An insulating block carries one phase's two meter contacts, supply above and load below, on an earthed steel deck. It is used at the left and right of each meter; 80,000 a year.

Origin: on the deck, midway between the contacts; y up, x outward.

- Contacts sit on steel posts, 16 mm across and 9 long, to be moulded in. Their faces are at y = ±38, 36 mm off the deck. M6 bolts enter from behind, with 14 mm washers and heads 6 mm high.
- The deck has M5 threads at y = ±18.5.
- 3.5 mm wires lie on it along x at y = ±26, to be kept down.
- The lower post's cable lug points 45° down and outward. Its flat wall stands 13 mm from the post's axis and reaches 7 mm behind the post's face. Its screw takes 23 N m.
- Half of a 334 N meter load acts 133 mm off the deck.
- Live to earthed metal: 9.5 mm. Outdoor box, -30 to 60 °C.

The posts pass right through the clamped zone, so the contact bolts squeeze steel and no plastic can creep. Behind each post a 16 mm well hides the live bolt head, which ends 19.5 mm above the deck.

The lug's screw would spin the lug on its post. So the block's end turns 45 degrees and its face stops 0.2 mm from the lug's wall. With a half-width of 12 mm, that face takes up to 23 / 0.012 = 1.9 kN. Both ends are alike, and the same block turned round serves the other side.

The M5 screws sit in recesses 26 mm deep, far from the live bars above. The meter's load pulls on the upper one with at most 167 x 0.133 / 0.037 = 600 N. Grooves 3.65 mm deep hold the wires on the deck.

Two ribs lengthen the surface path between the contacts, and a pocket between them cores out thick plastic.

Glass polyester stays stiff when hot. It is compression moulded round the posts, with 1 degree of draft on the walls and no undercuts.

CAD program (CadQuery, mm):

```python
"""Block. Carries a line jaw and a load jaw; the ribs lengthen the creepage between them. Its ends turn outward, toward +x,
and the load lug's wall bears on an end face against the screw's torque."""

from math import radians, tan
import cadquery as cq

JAW_Y = 38
M5_HOLE = 5.5
BLOCK_W, BLOCK_H, BLOCK_SCREW_Y = 24, 36, 18.5
RECESS_D, RECESS_FLOOR, POCKET_W, POCKET_FLOOR, WELL_D = 12.5, 10, 11.5, 6, 16
INSERT_D, WAIST_D, WAIST_L = 16, 14.5, 3  # moulded-in parts are knurled and have a waist
POST_L = 9
RIB_Y, RIB_L, RIB_W, RIB_H, DRAFT = 9, 28, 2.5, 2.5, 1
WIRE_D = 3.5
WIRE_FOOT_Y = 26
GROOVE_H = WIRE_D + 0.15  # the block keeps the wire down on the bridge
LUG_X = 30  # from a lay-in lug's bolt to its cable
LUG_ANGLE = 45
CHEEK_X = 17
BLOCK_END = LUG_X - CHEEK_X - 0.2


def insert_body(length):
    """What the plastic grips of a moulded-in part, whose face is z = 0."""
    waist = (
        cq.Workplane("XY", origin=(0, 0, -(length + WAIST_L) / 2))
        .circle(INSERT_D)
        .circle(WAIST_D / 2)
        .extrude(WAIST_L)
    )
    return cq.Workplane("XY").circle(INSERT_D / 2).extrude(-length).cut(waist)


def outline(inset):
    """The block's outline, with every side moved inward by inset."""
    half_w = BLOCK_W / 2 - inset
    end = cq.Location((0, JAW_Y, 0), (0, 0, 1), 90 - LUG_ANGLE)
    mitre = half_w * tan(radians(LUG_ANGLE / 2))
    corners = [(end * cq.Location((BLOCK_END - inset, s * half_w, 0))).toTuple()[0] for s in (-1, 1)]
    half = [(half_w, JAW_Y - mitre), *[(p[0], p[1]) for p in corners], (-half_w, JAW_Y + mitre)]
    return half + [(x, -y) for x, y in reversed(half)]


POSTS = [(0, y, BLOCK_H) for y in (JAW_Y, -JAW_Y)]

base = cq.Workplane("XY")
face = cq.Workplane("XY", origin=(0, 0, BLOCK_H))
pocket = cq.Sketch().rect(POCKET_W, POCKET_W).vertices().fillet(1)

block = (
    cq.Workplane("XY")
    .polyline(outline(BLOCK_H * tan(radians(DRAFT))))
    .close()
    .workplane(offset=BLOCK_H)
    .polyline(outline(0))
    .close()
    .loft(ruled=True)
)
block = (
    block.copyWorkplane(face)
    .rarray(1, 2 * RIB_Y, 1, 2)
    .rect(RIB_L, RIB_W)
    .extrude(RIB_H, taper=5)
)
block = block.copyWorkplane(face).placeSketch(pocket).cutBlind(POCKET_FLOOR - BLOCK_H, taper=DRAFT)
block = (
    block.copyWorkplane(face)
    .rarray(1, 2 * BLOCK_SCREW_Y, 1, 2)
    .circle(RECESS_D / 2)
    .cutBlind(RECESS_FLOOR - BLOCK_H, taper=DRAFT)
)
block = (
    block.copyWorkplane(base)
    .rarray(1, 2 * JAW_Y, 1, 2)  # wells keep the live bolt heads off the bridge
    .circle(WELL_D / 2)
    .cutBlind(BLOCK_H - POST_L, taper=DRAFT)
)
block = (
    block.copyWorkplane(base)
    .rarray(1, 2 * WIRE_FOOT_Y, 1, 2)
    .rect(RIB_L, WIRE_D + 0.6)
    .cutBlind(GROOVE_H, taper=5)
)
block = (
    block.copyWorkplane(base)
    .rarray(1, 2 * BLOCK_SCREW_Y, 1, 2)
    .circle(M5_HOLE / 2 + 0.2)
    .cutBlind(RECESS_FLOOR, taper=DRAFT)
)
for place in POSTS:
    block = block.cut(insert_body(POST_L).translate(place))

result = block
```
